Two 1 L sample bottles stand side by side in the open well of a boat that pitches and rolls, and must neither rattle nor climb out, yet come up with one hand. Each is 94 mm in diameter and weighs 1.1 kg full; their centres are 108 mm apart and 51 mm behind the well's front wall. A rigid rack with 97 mm holes surrounds them 62 mm above the floor; its aft edge is 41 mm behind the bottles' centres, and a pump unit's lug needs a half-round gap of 16 mm radius in the middle of that edge. At this height the well is 220 mm wide, and its corners have a radius of 18 mm. What lies on the rack to hold the bottles? It gets wet and sunlit; 60 a year.

The rack's holes are 3 mm larger than the bottles, so something soft has to take up the play. I glue a 10 mm layer of closed-cell EPDM sponge on top, laser-cut to the well's outline, with 89 mm holes. Each bottle squeezes it by 2.5 mm all round. Closed cells don't soak up spilled samples.

The holes break through the aft edge and leave a gap of about 35 mm, so each collar still wraps some 314 degrees of the bottle. Ahead of it the sponge is 6.6 mm wide and backed by the well's wall; outboard it is 11.6 mm. Between each hole and the lug's gap 7 mm remain.

A soft grade presses with about 12 kPa at a quarter's squeeze. On 2,600 mm2 that is some 30 N, and I count on about 50 with the narrow places. That is the press on the bottle's side; what resists lifting is friction, 9 to 30 N at a coefficient of 0.3 wet to 0.6 dry. Wet, this alone may not carry the bottle's 11 N, but upright its weight helps: it takes 20 to 41 N to lift it. So it stays down until the boat drops away at 1.8 g, and a hand still overcomes the hold easily. The real grip, wet, is to be tested.

The part in CadQuery (millimetres):

```python
"""Bottle grip.

x runs forward from the boat's stern, y to port from its middle. The underside, glued to the rack, is z = 0;
DECK and RACK_Z are heights above the keel, and serve only to find the well's size at the rack.
"""

import math
import cadquery as cq

DECK = 283
WALL = 2.4
UNDER_DECK = DECK - WALL
WELL_FORE = 840
WELL_W = 224
WELL_R = 20
WELL_DRAFT = 3
BOTTLE_X = 787
BOTTLE_Y = 54
BOTTLE_D = 94
RACK_Z = 245
RACK_AFT = 746
GRIP_T = 10
GRIP_BITE = 2.5
SIDES = (-1, 1)  # starboard, port
thickness = GRIP_T
play = -GRIP_BITE

inset = (UNDER_DECK - RACK_Z) * math.tan(math.radians(WELL_DRAFT)) + 0.05
rack = (
    cq.Workplane("XY", origin=(RACK_AFT, 0, 0))
    .box(WELL_FORE - inset - RACK_AFT, WELL_W - 2 * inset, thickness, centered=(False, True, False))
    .edges("|Z and >X")
    .fillet(WELL_R - inset)
)
bottles = (
    cq.Workplane("XY")
    .pushPoints([(BOTTLE_X, side * BOTTLE_Y) for side in SIDES])
    .circle(BOTTLE_D / 2 + play)
    .extrude(thickness)
)
lug = cq.Workplane("XY").center(RACK_AFT, 0).circle(16).extrude(thickness)  # the pump plate's lug passes here

result = rack.cut(bottles).cut(lug)
```
